- Short shaft that turns the drum of a three-phase isolating switch from a crank outside the switch's frame.
- Positions along its axis, x from the panel's left side:
  - crank plate 64 to 72, with its pinned collar 72 to 90; 8 mm cross pin at 81
  - bronze bushes, 25 mm bore, at 97 to 109 and 212 to 224
  - drum hub, 25 mm bore, 231.5 to 249.5; 8 mm cross pin at 240.5
  - insulators with live blades from 265 on.
- Both pins stand upright when the switch is closed.
- Bushes and drum are in place first; the shaft goes in from the left.
- Motion: 64.5° each way, by hand. The contacts resist with 129 N m, so the rod pushes the 150 mm crank with 0.86 kN at x = 68.
- Indoors, seldom moved; 400 a year.

Live blades cross the drum's axis, so no shaft can run through it. This one ends flush with the hub's inner face at x = 249.5, and flush with the crank at x = 64, which makes it 185.5 mm long.

It has to slide through two bushes and the hub from one side. Hence it is a plain ground bar without shoulders, 24.94 mm across, which leaves 0.06 mm of play in the 25 mm bores. The ends have 1 mm chamfers to find their way in. Two parallel 8 mm cross holes take the pins of crank and drum.

C45 is ample. The holes are the weakest places: 129 N m over the 2.2 cm³ left there gives 58 MPa in torsion. Bending adds little, because the outer bush stands close to the crank: 0.86 kN x 35 mm = 30 N m, or 20 MPa.

CAD program (build123d, mm):

```python
"""Rotor drive stub. Its end in the drum, 249.5 from the panel's left side, is x = 0; x runs to the left, toward the crank."""

from build123d import *

HUB_WIDE = 26
HUB_X = (38, 76)
CRANK_THICK = 8
PHASE_MID = 525
SWITCH_HALF = 305
SWITCH_SHAFT_D = 25
SHAFT_PLAY = 0.06
DRUM_END = 7
MAIN_SHAFT_D = 30
LEVER_HUB_WIDE = 18
O = (0, 0)
CRANK_X = [x + HUB_WIDE for x in HUB_X]
CUT = Mode.SUBTRACT
THROUGH = 2500


def boss(d, start, end, along="z", at=(O,), mode=Mode.ADD):
    """Cylinders along an axis; at holds the other two coordinates of each, in the order x, y, z."""
    low = min(start, end)
    planes = [{"x": Plane((low, u, v), z_dir=(1, 0, 0)), "y": Plane((u, low, v), z_dir=(0, 1, 0)), "z": Plane((u, v, low))}[along] for u, v in at]
    add([Solid.make_cylinder(d / 2, abs(end - start), plane) for plane in planes], mode=mode)


def holes(d, at=(O,), along="z", start=-THROUGH, end=THROUGH):
    boss(d, start, end, along, at, CUT)


CROSS_PIN = {SWITCH_SHAFT_D: (8, 40), MAIN_SHAFT_D: (10, 45)}
BUSH_FLANGE = 4
EDGE = 0.5  # half the chamfer on the shaft's ends
CRANK_COLLAR_X = [x + CRANK_THICK + LEVER_HUB_WIDE / 2 for x in CRANK_X]
CARRIER_HALF = SWITCH_HALF - BUSH_FLANGE - 0.5
STUB_START = CARRIER_HALF - DRUM_END - LEVER_HUB_WIDE
STUB_PIN_X = STUB_START + LEVER_HUB_WIDE / 2
end = PHASE_MID - CRANK_X[0]
pins = [PHASE_MID - CRANK_COLLAR_X[0]]

with BuildPart() as part:
    boss(SWITCH_SHAFT_D - SHAFT_PLAY, 0, end - STUB_START, "x")
    chamfer(part.edges().filter_by(GeomType.CIRCLE), 2 * EDGE)
    holes(CROSS_PIN[SWITCH_SHAFT_D][0], [(x - STUB_START, 0) for x in (STUB_PIN_X, *pins)])

result = part.part
```
